- A cross-bar in the side of a robot's torso, where three rods from the waist meet the links that come down from the shoulder.
- Datum: the bar's own axis, at its middle.
- Rods: at -18, 0 and 18 mm along the axis, square to it and all from one side. Each ends in a 7 mm pin, 9 mm long, whose shoulder stands 11 mm from the axis.
- Links: one at each end, with a 5.5 mm hole on the axis. With the tie under it the stack is 10 mm thick, and its inner face lies 37 mm from the middle.
- Two frame plates, from 32 to 37 mm either side of the middle, have edges that pass 10 mm from the axis.
- Load: up to 1 kN along the three rods together, reversing.
- Dry, indoors. The yearly number is 600.

Everything lies on or square to one axis, so this is a turned bar of 6061-T6, 74 mm long to match the links.

The barrel is 22 mm in diameter, so the rods' shoulders bear on it at 11 mm. The frame plates come within 10 mm of the axis and would foul that barrel. From 30 mm outward I therefore turn it down to 14 mm, which clears their edges by 3 mm and still leaves a face for the links.

Three sockets of 7.1 mm, 9.5 mm deep, take the rods' pins with adhesive. The bond area is about 3 × π × 7 × 9 = 594 mm², so 1 kN gives 1.7 MPa of shear. The sockets stop short of the far side, and the bar stays whole there.

Each end has an M5 thread 11 mm deep. An M5 × 20 screw through the 10 mm stack engages for 10 mm, twice its diameter. Sockets and threads are cut in a jig after turning.

CAD program (CadQuery, mm):

```python
"""Flank knuckle."""

import cadquery as cq

PITCH = {5: 0.8}

CAGE, CAGE_PLATE = 32, 5  # half the room between the cage's plates
KNUCKLE_BARREL = 22
ROD_PIN = 7
FLANK_RODS = (-18, 0, 18)


def tap_depth(d, depth):
    """How deep the core hole of a blind thread is drilled."""
    return depth + 2 * PITCH[d]


def cross_bar_bores(d, half, screw):
    """The rods are bonded in sockets along x; each end has a thread."""
    r = (ROD_PIN + 0.1) / 2
    bottom = d / 2 - 9.5
    socket = (
        cq.Workplane("XZ")
        .polyline([(d / 2, 0), (d / 2, r), (bottom, r), (bottom - 0.6 * r, 0)])
        .close()
        .revolve(360, (0, 0), (1, 0))
    )

    r = screw / 2
    core = r - PITCH[screw] / 2
    depth = 11
    deep = tap_depth(screw, depth)
    thread = (
        cq.Workplane("XZ")
        .polyline([
            (0, half),
            (r, half),
            (r, half - depth),
            (core, half - depth),
            (core, half - deep),
            (0, half - deep - 0.6 * core),
        ])
        .close()
        .revolve(360, (0, 0), (0, 1))
    )

    return [*(socket.translate((0, 0, z)) for z in FLANK_RODS), thread, thread.mirror("XY")]


def make_flank_knuckle():
    half = CAGE + CAGE_PLATE
    knuckle = (
        cq.Workplane("XY")
        .cylinder(2 * (half - 7), KNUCKLE_BARREL / 2)
        .edges("%CIRCLE")
        .chamfer(1.5)
        .union(cq.Workplane("XY").cylinder(2 * half, 7))
    )
    for bore in cross_bar_bores(KNUCKLE_BARREL, half, 5):
        knuckle = knuckle.cut(bore)
    return knuckle


result = make_flank_knuckle()
```
